Fingers must not reach the belt drive of a roller set into a wheelchair platform's deck, nor the gap between roller and motor. Heights and fore-aft positions are from the roller's axis, sideways ones from the deck's centre line, in mm. The deck top is 25 above the axis, and its opening runs from 46 behind to 229 ahead and ends at 446 out. Pulley and belt turn within radius 27, from 407 to 437 out, beside a 38 diameter collar. The roller has radius 26 out to 365. The motor, 60 square, lies 67 behind and 17 below, inward from 403, with a bracket reaching 17 above the axis and forward to 30 behind it. A 36 square inspection hole in the deck, centred 76 behind and 432 out, must be covered too. Two M6 threads lie in a beam 480 out, 14 ahead of and behind the axis. The guard lifts off upward. Three a year, indoors.

A hood, a flat cover and a finger bar in one piece would need a costly mould, and three a year can't pay for one. Printed in PA12 powder, the shape costs nothing extra.

The hood has an inside radius of 29 mm, which leaves 2 mm round the pulley. With a 2.5 mm wall it stands only 6.5 mm above the deck. Its end walls are open downward, 42 mm wide at the collar, so the guard drops over the shaft with the roller in place. The rear is open below deck level to let the belt through to the motor.

A 3 mm sole lies on the deck, overlaps the inspection hole by 4 mm and carries the two screw holes. From it a solid bar runs inward between roller and motor, 3 mm from the roller's surface and 1 mm from the opening's rear edge. That fills the nip from above, and the bar's top stays 6 mm below the deck where the tyre runs.

Hood and bar alone would leave the underside open: a hand put down through the opening ahead of the roller could reach under it to the belt and to the gap at the motor. Fingers put down behind the roller, just inward of the bar, could reach the end of that gap too. The guard can't close this itself, since a floor under the roller couldn't lift off upward past it.

So a tray closes the underside, from 32 mm ahead of the axis to the frame's rear beam, 110 mm behind it, and from 268.5 to 460 mm out. Three M6 x 16 screws with nylon patches and washers hold it to slot nuts under the frame. Their heads hang 8 mm below the frame, which leaves 3 mm to the floor when the platform tips fully back.

A flat tray won't do. Its front wall rises to 1 mm below the hood and leans in under the roller, 3 to 4 mm from its surface. A post at the wall's outer end fills the slot between the opening's edge and the beam. The inner end wall stands 1 mm from the bar's end and 3 to 4 mm from the roller up to the axis; above that the bar closes the gap. The wall is cut out from the top for the motor's plug, so the tray goes on from below with the motor in place. Fingers put in above the plug meet the motor's end, 7 mm behind the wall. Slots 4 mm wide in the floor let the motor's heat out.

Guard and tray are printed together, nested as they sit, so the pair fills a box of 3.5 litres in the powder, where the two apart would fill 4.9, and each guard keeps the tray of its own hand. Two links 2 x 3 mm join them across the 1 mm gap below the hood, and are sawn through before fitting. From then on the guard lifts off upward and the tray comes off downward, each by itself. The rollers mustn't be driven without either.

The part in FreeCAD (millimetres):

```python
"""Left belt guard. A hood over pulley and belt. Its sole lies on the deck and shuts the inspection hole; its bar runs 3 from the roller, the length of the motor. A tray under the frame shuts the drive in from below; the two are printed as one and sawn apart at their links.

x points forward from the deck's middle, y left from its centre line and z up from the floor; the roller's axis lies at x = -346, z = 85."""

import math
import FreeCAD as App
import Part
from FreeCAD import Vector

SIDES = (-1, 1)  # behind and ahead of the axis
DECK, DECK_Z, SHEET = 1000, 110, 2
PROFILE = 40
CAP = 4
FRAME_TOP = DECK_Z - SHEET
SIDE_Y = (DECK - PROFILE) / 2
END_X = DECK / 2 - CAP - PROFILE / 2
REAR_TIE_X = -END_X
CLEAR = {3: 3.4, 4: 4.5, 5: 5.5, 6: 6.6, 8: 9}  # clearance holes
BAY_REAR = -392
BAY_OUT = 446
WINDOW_X, WINDOW_Y, WINDOW = -422, 432, 36
ROLLER_X = -346
ROLLER_Z = 85
ROLLER_D = 50
NOSE_COLLAR = 38
BELT_PITCH = 5
BELT_TEETH = 52
MOTOR_TEETH = 16
ROLLER_TEETH = 32
GUARD_SPAN, GUARD_R, GUARD_WALL, GUARD_LOW, GUARD_SOLE, GUARD_LAP, GUARD_EDGE = (403, BAY_OUT - 0.5), 29, 2.5, 48, 3, 4, 10
GUARD_SCREWS = [(ROLLER_X + side * 14, SIDE_Y) for side in SIDES]
NIP_Y, NIP_TOP, NIP_FOOT, NIP_ROOT = (272, 388), 104, 10, (378, 416)  # the guard's bar fills the nip between roller and motor
MOTOR_Z = FRAME_TOP - PROFILE
MOTOR_W = 60
TEE = 80
MOTOR_BRACKET_H = 68
FRAME_BOTTOM = FRAME_TOP - 2 * PROFILE
TRAY_FRONT, TRAY_IN, TRAY_REAR, TRAY_TOP, TRAY_TAB, TRAY_POST = ROLLER_X + 32, 268.5, -449, 101, 36, 10
TRAY_SCREWS = [(REAR_TIE_X, 300), (REAR_TIE_X, 430), GUARD_SCREWS[1]]  # into the slots under the frame
TRAY_VENT, TRAY_VENT_PITCH, TRAY_VENTS = 4, 10, 11
TRAY_LINKS = (412, 436)  # they hold guard and tray together in the print
PLUG_WAY, PLUG_SHIFT, PLUG_DROP = 25, 0.5, 10  # the motor's plug is 18 across, and slides 3 forward and 2 back with the motor


def belt_run(centres):
    """Pitch radii of the two pulleys and the slant of the belt's runs."""
    small, large = (n * BELT_PITCH / (2 * math.pi) for n in (MOTOR_TEETH, ROLLER_TEETH))
    return small, large, math.asin((small - large) / centres)


def belt_centres():
    centres = ROLLER_D
    for _ in range(20):
        small, large, slant = belt_run(centres)
        centres = (BELT_PITCH * BELT_TEETH - small * (math.pi + 2 * slant) - large * (math.pi - 2 * slant)) / (2 * math.cos(slant))
    return centres


BELT_CENTRES = belt_centres()
MOTOR_X = ROLLER_X - math.sqrt(BELT_CENTRES**2 - (ROLLER_Z - MOTOR_Z) ** 2)
MOTOR_BRACKET_BACK = REAR_TIE_X + PROFILE / 2 - MOTOR_X


def arch(radius, low, start, end):
    """Half round over the roller's axis with straight sides down to low, from y = start to end."""
    left, right = ROLLER_X - radius, ROLLER_X + radius
    a, b = Vector(left, start, ROLLER_Z), Vector(right, start, ROLLER_Z)
    bow = Part.Arc(a, Vector(ROLLER_X, start, ROLLER_Z + radius), b).toShape()
    sides = Part.makePolygon([b, Vector(right, start, low), Vector(left, start, low), a])
    return Part.Face(Part.Wire([bow] + sides.Edges)).extrude(Vector(0, end - start, 0))


def wall(outline, start, end):
    """Outline in x and z, from y = start to end, clear of the pulley's round."""
    points = [Vector(x, start, z) for x, z in outline]
    solid = Part.Face(Part.makePolygon(points + points[:1])).extrude(Vector(0, end - start, 0))
    return solid.cut(Part.makeCylinder(GUARD_R, end - start, Vector(ROLLER_X, start, ROLLER_Z), Vector(0, 1, 0)))


def rounded_plate(length, width, corner):
    """Plate of the sole's thickness with rounded corners."""
    plate = Part.makeBox(length, width, GUARD_SOLE, corner)
    upright = [e for e in plate.Edges if abs(e.Vertexes[0].Z - e.Vertexes[1].Z) > GUARD_SOLE / 2]
    return plate.makeFillet(GUARD_LAP, upright)


def slot(length, width, height, centre):
    """Upright slot with round ends, its length along x."""
    half, radius = (length - width) / 2, width / 2
    a, b = centre + Vector(-half, -radius, 0), centre + Vector(half, -radius, 0)
    c, d = centre + Vector(half, radius, 0), centre + Vector(-half, radius, 0)
    outline = Part.Wire([
        Part.LineSegment(a, b).toShape(),
        Part.Arc(b, centre + Vector(length / 2, 0, 0), c).toShape(),
        Part.LineSegment(c, d).toShape(),
        Part.Arc(d, centre + Vector(-length / 2, 0, 0), a).toShape(),
    ])
    return Part.Face(outline).extrude(Vector(0, 0, height))


(inner, outer), r = GUARD_SPAN, GUARD_R + GUARD_WALL
tail = WINDOW_X - WINDOW / 2 - GUARD_LAP
guard = arch(r, GUARD_LOW, inner, outer)

sole = rounded_plate(ROLLER_X - tail, WINDOW_Y + WINDOW / 2 + GUARD_LAP - inner, Vector(tail, inner, DECK_Z))
tab_length = GUARD_SCREWS[1][0] - GUARD_SCREWS[0][0] + 2 * GUARD_EDGE
sole = sole.fuse(rounded_plate(tab_length, SIDE_Y + GUARD_EDGE - WINDOW_Y, Vector(ROLLER_X - tab_length / 2, WINDOW_Y, DECK_Z)))
for x, y in GUARD_SCREWS:
    sole = sole.cut(Part.makeCylinder(CLEAR[6] / 2, GUARD_SOLE, Vector(x, y, DECK_Z)))
guard = guard.fuse(sole).removeSplitter()

guard = guard.cut(arch(GUARD_R, 0, inner + GUARD_WALL, outer - GUARD_WALL))  # the pulley's room
guard = guard.cut(Part.makeBox(2 * r, BAY_OUT - inner, DECK_Z, Vector(ROLLER_X - 2 * r, inner + GUARD_WALL, 0)))  # the belt's way to the motor
guard = guard.cut(Part.makeBox(r, GUARD_WALL, DECK_Z, Vector(MOTOR_X + MOTOR_BRACKET_BACK + TEE + 2 - r, inner, 0)))  # room for the motor's bracket
guard = guard.cut(arch(NOSE_COLLAR / 2 + 2, 0, inner, outer))  # it drops over the collar and the spindle
guard = guard.removeSplitter()

back, over_motor, over_bracket = BAY_REAR + 1, MOTOR_Z + MOTOR_W / 2 + 1, MOTOR_Z + MOTOR_BRACKET_H / 2 + 1
for (start, end), top, heel in ((NIP_Y, NIP_TOP, [(back, ROLLER_Z + NIP_FOOT), (back + NIP_FOOT, ROLLER_Z)]),
                                ((NIP_Y[1], inner), NIP_TOP, [(back, over_motor)]), (NIP_ROOT, DECK_Z + GUARD_SOLE, [(back, over_bracket)])):
    # the bar, its neck over the motor's flange, and its root
    bar = wall([(ROLLER_X, top), (back, top), *heel, (ROLLER_X, heel[-1][1])], start, end)
    guard = guard.fuse(bar).removeSplitter()

foot, beam_face, lip = FRAME_BOTTOM - GUARD_SOLE, SIDE_Y - PROFILE / 2, GUARD_LOW - 1
lean, nip = [(TRAY_FRONT, lip), (ROLLER_X, ROLLER_Z)], ROLLER_X - GUARD_R - 1
tray = Part.makeBox(TRAY_FRONT - REAR_TIE_X + GUARD_EDGE, beam_face - TRAY_IN, GUARD_SOLE, Vector(REAR_TIE_X - GUARD_EDGE, TRAY_IN, foot))
tab = Part.makeBox(TRAY_TAB, PROFILE, GUARD_SOLE, Vector(TRAY_FRONT - TRAY_TAB, SIDE_Y + GUARD_EDGE - PROFILE, foot))  # the tab under the side beams
tray = tray.fuse(tab).removeSplitter()
for x, y in TRAY_SCREWS:
    tray = tray.cut(Part.makeCylinder(CLEAR[6] / 2, GUARD_SOLE, Vector(x, y, foot)))
for i in range(TRAY_VENTS):
    y = (NIP_Y[0] + NIP_Y[1]) / 2 + (i - (TRAY_VENTS - 1) / 2) * TRAY_VENT_PITCH
    tray = tray.cut(slot(MOTOR_W, TRAY_VENT, GUARD_SOLE, Vector(MOTOR_X, y, foot)))  # air for the motor

for end, outline in ((TRAY_IN + GUARD_WALL, [(TRAY_REAR, foot), (TRAY_FRONT, foot), *lean, (nip, ROLLER_Z), (nip, TRAY_TOP), (TRAY_REAR, TRAY_TOP)]),
                     (inner - 1, [(TRAY_FRONT - GUARD_SOLE, foot), (TRAY_FRONT, foot), *lean, (ROLLER_X - GUARD_SOLE, ROLLER_Z), (TRAY_FRONT - GUARD_SOLE, lip)])):
    # the inner end wall, and the front wall that leans in under the roller
    tray = tray.fuse(wall(outline, TRAY_IN, end)).removeSplitter()

front = Part.makeBox(GUARD_SOLE, beam_face - inner, lip - foot, Vector(TRAY_FRONT - GUARD_SOLE, inner - 1, foot))  # the front wall below the hood
tray = tray.fuse(front).removeSplitter()
post = Part.makeBox(2 * GUARD_SOLE, TRAY_POST, NIP_TOP - foot, Vector(TRAY_FRONT - 2 * GUARD_SOLE, beam_face - 1 - TRAY_POST, foot))  # the post between the opening's edge and the beam
tray = tray.fuse(post).removeSplitter()
tray = tray.cut(Part.makeBox(PLUG_WAY, PROFILE, 2 * PROFILE, Vector(MOTOR_X + PLUG_SHIFT - PLUG_WAY / 2, TRAY_IN - PROFILE / 2, MOTOR_Z - PLUG_DROP)))  # the way past the motor's plug
for y in TRAY_LINKS:
    link = Part.makeBox(2, 3, 3, Vector(TRAY_FRONT - GUARD_SOLE + GUARD_WALL / 2 - 1, y - 1.5, (lip + GUARD_LOW) / 2 - 1.5))
    tray = tray.fuse(link)  # the links to the hood, sawn through before fitting
tray = tray.removeSplitter()

result = guard.fuse(tray).removeSplitter()
Part.show(result)
```
